An instrument of 1.6 kg sits on a jointed arm and is aimed by hand. At each joint a ring on one rod turns on a hub on the next; this is the hub.

Datum: the joint's level axis and the plane of the hub's rod.
- The ring has a 24 mm bore, is 17.9 mm thick and 54 mm across. Its middle plane lies 18 mm from the datum plane.
- A knob in the ring presses a brass pad on the hub to lock the joint.
- A washer, 30 mm across, held by an M6 screw on the axis, keeps the ring on without pinching it.
- The hub's rod points away from the axis. Its shoulder, 14 mm across, bears 25 mm from the axis. Beyond it is a spigot 11.98 mm in diameter and 12 mm long, with a 4 mm cross pin at mid-length, parallel to the joint's axis.
- Worst moment about the axis: 6 N m.
- 60 a year.

The ring needs a journal, the rod a socket, and I make both in one piece: a disc 54 × 18 mm with a journal standing on its face. It is turned from 6061-T6 bar and black anodised.

The journal is 23.94 mm in diameter, so the ring turns with 0.06 mm of play. It is 18 mm long against the ring's 17.9 mm. The washer therefore tightens on the journal's end and the ring stays free until the knob locks it.

For the rod, the rim is milled flat 25 mm from the axis, giving the shoulder a square seat. The 12 mm hole behind it is 16 mm deep, so the spigot never bottoms before the shoulder bears. Under 6 N m the spigot presses on the hole with at most 6 × 6000 / (12 × 12²) = 21 MPa. The disc leaves 3 mm of metal on each side of it, but the chamfer thins this to 2 mm at the hole's mouth, on the side away from the journal.

The pin's hole runs through the disc, parallel to the journal, which sets the rod true to the joint. The M6 thread stops 4 mm short of the disc.

The part in CadQuery (millimetres):

```python
"""Arm hub."""

import cadquery as cq

ARM_D = 54
ARM_T = 18
ARM_JOURNAL = 24

ARM_FLAT = ARM_D / 2 - 2  # where a rod's shoulder bears
SPIGOT_D = 12
SPIGOT_L = 12
ROD_SEAT_DEPTH = 16
ARM_PIN = 4

half, journal = ARM_T / 2, ARM_JOURNAL - 0.06

hub = (
    cq.Workplane("XY", origin=(0, 0, -half))
    .circle(ARM_D / 2)
    .extrude(ARM_T)
    .faces("<Z")
    .edges()
    .chamfer(3)
)
hub = hub.union(cq.Workplane("XY", origin=(0, 0, half)).circle(journal / 2).extrude(ARM_T))

# rod seat
flat = cq.Workplane("XY", origin=(ARM_FLAT, 0, 0)).box(
    ARM_D - ARM_FLAT, ARM_D, ARM_T, centered=(False, True, True)
)
spigot = cq.Workplane("YZ", origin=(ARM_FLAT, 0, 0)).circle(SPIGOT_D / 2).extrude(-ROD_SEAT_DEPTH)
pin = (
    cq.Workplane("XY", origin=(ARM_FLAT - SPIGOT_L / 2, 0, -half))
    .circle(ARM_PIN / 2)
    .extrude(ARM_T)
)
hub = hub.cut(flat).cut(spigot).cut(pin)

# blind hole in the end of the journal
hub = hub.cut(cq.Workplane("XY", origin=(0, 0, 3 * half)).circle(6 / 2).extrude(-14))

result = hub
```
